The rod of a 63 mm air cylinder carries the piston's force out to a customer's clamp. Its datum is the shoulder that seats on the piston's front face.

Behind the shoulder:
- a 14 mm piston bore, 4.7 mm deep, sealed by an O-ring 11.5 × 1.5 mm;
- then an M12 × 1.25 thread; the piston's rear face is at 18.7 mm.

Ahead of it:
- a bush of 20.00 to 20.02 mm bore, from 22.8 to 32.8 mm when retracted, and a nitrile lip seal between it and the front face;
- the cylinder's front face at 39.8 mm when retracted; the stroke is 20.3 mm outward;
- the customer's M18 × 1.5 female end, at least 12 mm engaged, jammed by a nut 11 mm thick.

The rod can turn freely, so a spanner must hold it while the nut is tightened, even when retracted. It pushes 3,117 N and takes end blows of up to 11.7 kN in tension. We need 20,000 a year.

C45 bar is turned and threaded from both ends. The journal is ground to 19.9 mm, hard chromed to about 19.95 mm and polished for the lip seal. That leaves 0.05 to 0.07 mm in the bush.

The weakest section is the 10 mm undercut between the pilot and the M12 thread: 11,700 / 78.5 = 149 MPa, which C45 bears. The pilot, 13.95 mm across, centres the piston and carries the O-ring in a groove 2 mm wide.

The journal is 44.8 mm long, so 5 mm shows when the rod is retracted. The spanner flats, 17 mm apart, take the last 4.5 mm of it and never reach the seal. The journal ends in a 20° ramp for the seal.

The M18 thread is 26 mm long. With the nut run back to within 1 mm of the thread's end, 14 mm remain for the customer's rod end.

The model, in FreeCAD:

```python
"""Rod."""

import math
import FreeCAD as App
import Part
from FreeCAD import Vector

EDGE = 0.3
SEAL_LEAD = 20
TUBE_L = 66
WALL_T = 7
PISTON_L = 19.7
PISTON_AT = WALL_T
PILOT_RING = (11.5, 1.5, 2, 1.2)
STOP_H = 0.5
ROD_D, ROD_PLAY = 20, 0.1                       # the chrome takes half of the play
ROD_OUT = 33.5
END_D = 18
END_L = 28.5
END_THREAD = 26
FLATS, FLATS_L = 17, 4.5
PILOT_D, PILOT_L, PILOT_PLAY, PILOT_GROOVE_AT = 14, 4.2, 0.05, 1.1
STUD_D = 12
STUD_RELIEF = 2
STUD_UNDER, END_UNDER = 2, 2.3                  # undercuts at the DIN 76 diameters
STUD_L = PISTON_L - 2 * STOP_H                  # flush with the piston's rear face
ROD_AT = PISTON_AT + PISTON_L - STOP_H          # the shoulder on the piston
JOURNAL_L = TUBE_L + ROD_OUT - END_L - ROD_AT


def slope(degrees):
    return math.tan(math.radians(degrees))


def half_section(*corners):
    """The face to revolve about z, from (diameter, z) corners."""
    points = [Vector(d / 2, 0, z) for d, z in corners]
    return Part.Face(Part.makePolygon(points + points[:1]))


def band(inner, outer, start, width):
    """The half section of a plain ring or groove."""
    return half_section((inner, start), (outer, start), (outer, start + width), (inner, start + width))


def revolved(section):
    return section.revolve(Vector(0, 0, 0), Vector(0, 0, 1), 360)


def rod_stud(journal=ROD_D - ROD_PLAY):
    """(diameter, z) corners from the stud's tip to the journal, without the grooves; z = 0 is the shoulder."""
    pilot = PILOT_D - PILOT_PLAY
    return [(STUD_D - 1.6, -STUD_L), (STUD_D, 0.8 - STUD_L), (STUD_D, -PILOT_L), (pilot - 2 * EDGE, -PILOT_L), (pilot, EDGE - PILOT_L),
            (pilot, 0), (ROD_D - 2 * EDGE, 0), (journal, (journal - ROD_D) / 2 + EDGE)]


def rod_end(journal=ROD_D - ROD_PLAY):
    """(diameter, z) corners from the journal to the rod's tip, without the undercut."""
    tip, ramp = JOURNAL_L + END_L, (journal - ROD_D + 1) / 2 / slope(SEAL_LEAD)
    return [(journal, JOURNAL_L - ramp), (ROD_D - 1, JOURNAL_L), (END_D, JOURNAL_L), (END_D, tip - 1.2), (END_D - 2.4, tip)]


_, _, width, depth = PILOT_RING
rod = revolved(half_section((0, -STUD_L), *rod_stud(), *rod_end(), (0, JOURNAL_L + END_L)))
rod = rod.cut(revolved(band(STUD_D - STUD_UNDER, ROD_D, -PILOT_L - STUD_RELIEF, STUD_RELIEF)))
rod = rod.cut(revolved(band(PILOT_D - 2 * depth, ROD_D, PILOT_GROOVE_AT - PILOT_L, width)))
rod = rod.cut(revolved(band(END_D - END_UNDER, ROD_D, JOURNAL_L, END_L - END_THREAD)))
for x in (FLATS / 2, -FLATS / 2 - ROD_D):
    rod = rod.cut(Part.makeBox(ROD_D, ROD_D, FLATS_L, Vector(x, -ROD_D / 2, JOURNAL_L - FLATS_L)))

result = rod.removeSplitter()
Part.show(result)
```
